Design the piece that joins a lift cylinder's rod to the yoke it pulls. Datum is the axis of the cross pin; the rod comes up plumb from below and its centre line crosses that axis.

- Pin: 24.96 mm in diameter.
- Yoke: a 31.75 mm plate. Its eye reaches 32 mm below the pin's axis and 32 mm to each side. It needs about 1 mm of freedom sideways, so that the rod and the yoke's own guide do not fight.
- Rod: 38.1 mm, end ground square, with an M20 thread 38 mm deep.
- Room: at the bottom of the stroke the cylinder's brake comes to 84 mm below the pin's axis.

The normal pull is 10.3 kN, but the brake can put 22 kN through the joint in either direction. It works indoors inside a covered head. We build 60 a year.

A fork round the yoke loads the pin on both sides, so I mill one from 63.5 × 50.8 mm C45 bar. At 60 a year, sawn bar and three set-ups need no tooling.

The gap is 34 mm, which gives the 31.75 mm yoke 1.1 mm each side. It runs 44 mm below the pin, 12 mm past the eye, with 8.5 mm radii in its corners. Two 14.75 mm cheeks remain. At 22 kN the pin presses on them with 22,000/(2 × 14.75 × 25) = 30 MPa, and the steel beside the hole sees 29 MPa.

The fork ends 28 mm above the pin, leaving 15.5 mm of steel over the hole. Its foot is 76 mm below, 8 mm short of the brake at the lowest point.

The rod enters an 8 mm deep, 38.2 mm seat that centres it. An M20 thread runs from there into the gap, 24 mm long, for a stud shared with the rod.

The part in build123d (millimetres):

```python
"""Clevis."""

from collections import namedtuple
from build123d import *

UP = (0, 0, 1)
DOWN = (0, 0, -1)
SOUTH = (0, -1, 0)
PITCH = {3: 0.5, 4: 0.7, 5: 0.8, 6: 1, 8: 1.25, 10: 1.5, 12: 1.75, 16: 2, 20: 2.5}
RUN_OUT = 3  # pitches that a tap drill goes past a blind thread
POINT = 0.3  # length of a drill's point, in diameters
Holes = namedtuple("Holes", "d at depth way pitch blind")


def plain(d, at, depth, way=DOWN, blind=False):
    return Holes(d, at, depth, way, 0, blind)


def tapped(d, at, depth, way=DOWN, blind=True, pitch=None):
    return Holes(d, at, depth, way, pitch or PITCH[d], blind)


def drill_size(holes):
    """The stock drill for these holes, or for their thread."""
    core = holes.d - holes.pitch
    return core if not holes.pitch else round(core, 1) if core < 13 else round(2 * core) / 2


def both(v, about=0):
    return (about - v, about + v)


ROD_D = 38.1
CLEVIS_PIN_D, CLEVIS_W, CLEVIS_T, CLEVIS_TOP, CLEVIS_L, CLEVIS_SOCKET = 25, 63.5, 50.8, 28, 76, 8
CLEVIS_GAP, CLEVIS_THROAT, CLEVIS_R = 34, 44, 8.5
CLEVIS_EYE = plain(CLEVIS_PIN_D, [(0, CLEVIS_W / 2, 0)], CLEVIS_W, SOUTH)
CLEVIS_SEAT = plain(ROD_D + 0.1, [(0, 0, -CLEVIS_L)], CLEVIS_SOCKET, UP)
CLEVIS_TAP = tapped(20, CLEVIS_SEAT.at, CLEVIS_L - CLEVIS_THROAT + CLEVIS_R, UP, False)
ON_FLOOR = (Align.CENTER, Align.CENTER, Align.MIN)


def facing(at, way):
    """A place whose z points along way."""
    return Plane(origin=at, z_dir=way).location


def drill(*sets):
    """Cuts the listed holes; threads are plain at their major diameter, and blind holes end in the drill's point."""
    for holes in sets:
        core, deep = drill_size(holes), holes.depth + RUN_OUT * holes.pitch
        with Locations(*[facing(at, holes.way) for at in holes.at]):
            Cylinder(holes.d / 2, holes.depth, align=ON_FLOOR, mode=Mode.SUBTRACT)
            if holes.blind:
                Cylinder(core / 2, deep, align=ON_FLOOR, mode=Mode.SUBTRACT)
                with Locations((0, 0, deep)):
                    Cone(core / 2, 0, POINT * core, align=ON_FLOOR, mode=Mode.SUBTRACT)


def corners_at(sketch, *points):
    return [sketch.vertices().sort_by_distance((*p, 0))[0] for p in points]


with BuildPart() as clevis:
    with BuildSketch(Plane.YZ) as fork:
        with Locations((0, CLEVIS_TOP)):
            Rectangle(CLEVIS_W, CLEVIS_TOP + CLEVIS_L, align=(Align.CENTER, Align.MAX))
            Rectangle(CLEVIS_GAP, CLEVIS_TOP + CLEVIS_THROAT, align=(Align.CENTER, Align.MAX), mode=Mode.SUBTRACT)
        fillet(corners_at(fork, *[(y, -CLEVIS_THROAT) for y in both(CLEVIS_GAP / 2)]), CLEVIS_R)
    extrude(amount=CLEVIS_T / 2, both=True)
    drill(CLEVIS_EYE, CLEVIS_SEAT, CLEVIS_TAP)

result = clevis.part
```
